Three LR44 cells, 11.6 mm in diameter, lie in a row on top of a vibrating robot. Design what holds them. They must go in and out by hand, from above, and slide lengthwise under a contact spring.

Datum: the middle of the deck, at the top of its cross bars.
- Cell axis: 10.6 mm up, on the centre plane.
- The rear contact's face is 4.4 mm behind the datum; the front contact's plate is 10.3 mm ahead. The plate ends below the cells: their row, 16.2 mm long, reaches out over it to 11.8 mm ahead, where the spring meets it.
- Bars to stand on, and to be glued to: one from 1.2 mm behind to 1.2 mm ahead, one from 7.9 to 10.3 mm ahead. The rails beside them are 5.6 mm apart.
- Two hooks cross the front bar, each from 1.8 to 2.7 mm off centre.
- Two resistors, 2.4 mm thick, lie lengthwise 3.8 mm either side of centre, with their axes 3.7 mm up. The cells' cans are live and must not touch them.

20 a year.

The cells need a floor to slide on, a grip against shaking, and insulation from the resistors. One trough does all three. Its bore is 11.9 mm, so the cells slide freely. Its 0.8 mm wall passes the resistors with just under 0.1 mm to spare.

The cheeks reach past the cells' middle and close to a 10.8 mm opening, so a cell spreads each by 0.4 mm and snaps in; I expect about 2 N. Their edges flare at 45° to guide it. At the front they are cut back by 2 mm, so that two fingers can grip the first cell.

Two feet, 2.2 mm long, stand on the bars, and instant glue holds them there. The rear one is 5.4 mm wide and fits between the rails. The front one is 3.4 mm wide and fits between the hooks. Both have a 0.3 mm chamfer below.

PA12 is tough enough for thin snapping cheeks, and printing suits twenty a year. The part is printed standing on its end, so the cheeks bend along the layers and not across them.

The part in OpenSCAD (millimetres):

```openscad
/* Cell cradle. A trough whose cheeks spring over the cells. It stands on two bars of the deck, and against the rear contact. x points ahead and z up; the origin is 5.2 mm below the brief's datum. */

$fn = 96;
eps = 0.01;

PITCH = 2.54;
ROW_Y = 7.62 / 2;
POSITIONS = 8;
BODY_L = 20.6;
CHASSIS_H = 3.2;
DECK_H = 3.4;
DECK_TOP = CHASSIS_H + DECK_H;
DECK_SHIFT = 0.4;  // the deck's rows of contacts are centred so far ahead of its middle
FRAME_W = 5.6;
BAR_H = 2;
SOCKET_L = 10.2;
CELL_D = 11.6;
CRADLE_WALL = 0.8;
CRADLE_PLAY = 0.1;
CRADLE_CHAMFER = 0.3;
TROUGH_D = 11.9;  // the cells lie on its floor, and slide along it under the contact spring
// a cell spreads each cheek by so much, and snaps in with about 2 N
CHEEK_BARB = 0.4;
CHEEK_LAND = 0.3;
CHEEK_FLARE = 45;
// the cheeks end short, so that two fingers reach the front cell
PINCH_L = 2;
PINCH_DEEP = 3.5;
FOOT_L = 2.2;
STRIP = 0.3;  // thickness of the rear contact
HOOK_Y = 2.25;
HOOK_W = 0.9;
RESISTOR_D = 2.4;
RESISTOR_UP = 2.3;

function pocket_x(position) = (position - (POSITIONS + 1) / 2) * PITCH;

// Distance ahead of the deck's middle. The socket that carries the rear contact is centred on position 0.5.
function contact_x(position) = pocket_x(position) + DECK_SHIFT;

SOCKET_X = contact_x(0.5);
REAR_X = SOCKET_X + SOCKET_L / 2;
CELL_X = REAR_X + STRIP;
CELL_Z = DECK_TOP + RESISTOR_UP
    + sqrt(pow((CELL_D + RESISTOR_D) / 2 + CRADLE_WALL + CRADLE_PLAY, 2) - pow(ROW_Y, 2));
BAR_TOP = CHASSIS_H + BAR_H;

// A symmetric outline from the corners of its right half.
function mirrored(half) =
    concat(half, [for (i = [len(half) - 1 : -1 : 0]) [-half[i][0], half[i][1]]]);

rear = CELL_X;
front = BODY_L / 2 - CRADLE_PLAY;
middle = CELL_Z + (TROUGH_D - CELL_D) / 2;
mouth = CELL_D / 2 - CHEEK_BARB;
lip = middle + sqrt(pow(TROUGH_D / 2, 2) - pow(mouth, 2)) + CHEEK_LAND;
flare = [mouth, lip] + CELL_D * [cos(CHEEK_FLARE), sin(CHEEK_FLARE)];
opening = mirrored([[mouth, middle], [mouth, lip], flare]);

// Stands on a bar, centred on x, with its lower edges chamfered.
module foot(x, width) {
    height = CELL_Z - BAR_TOP;
    translate([x, 0, BAR_TOP])
        hull() {
            translate([-FOOT_L / 2, -width / 2, CRADLE_CHAMFER])
                cube([FOOT_L, width, height - CRADLE_CHAMFER]);
            translate([-FOOT_L / 2 + CRADLE_CHAMFER, -width / 2 + CRADLE_CHAMFER, 0])
                cube([FOOT_L - 2 * CRADLE_CHAMFER, width - 2 * CRADLE_CHAMFER, height]);
        }
}

// Extrudes a cross-section, drawn in y and z, from one x to another.
module along_x(from, to) {
    translate([from, 0, 0])
        rotate([90, 0, 90])
            linear_extrude(height = to - from)
                children();
}

module relief() {
    rotate([90, 0, 0])
        linear_extrude(height = 2 * CELL_D, center = true)
            translate([front - PINCH_L, CELL_Z - PINCH_DEEP])
                offset(r = PINCH_L / 2)
                    offset(delta = -PINCH_L / 2)
                        square([2 * PINCH_L, CELL_D]);
}

module cradle() {
    difference() {
        union() {
            // The rear foot fits between the rails, the front foot between the hooks
            foot(0, FRAME_W - 2 * CRADLE_PLAY);
            foot(front - FOOT_L / 2, 2 * (HOOK_Y - HOOK_W / 2 - CRADLE_PLAY));
            along_x(rear, front)
                translate([0, middle])
                    circle(r = TROUGH_D / 2 + CRADLE_WALL);
        }
        along_x(rear - eps, front + eps) {
            polygon(opening);
            translate([0, middle])
                circle(d = TROUGH_D);
        }
        relief();
    }
}

cradle();
```
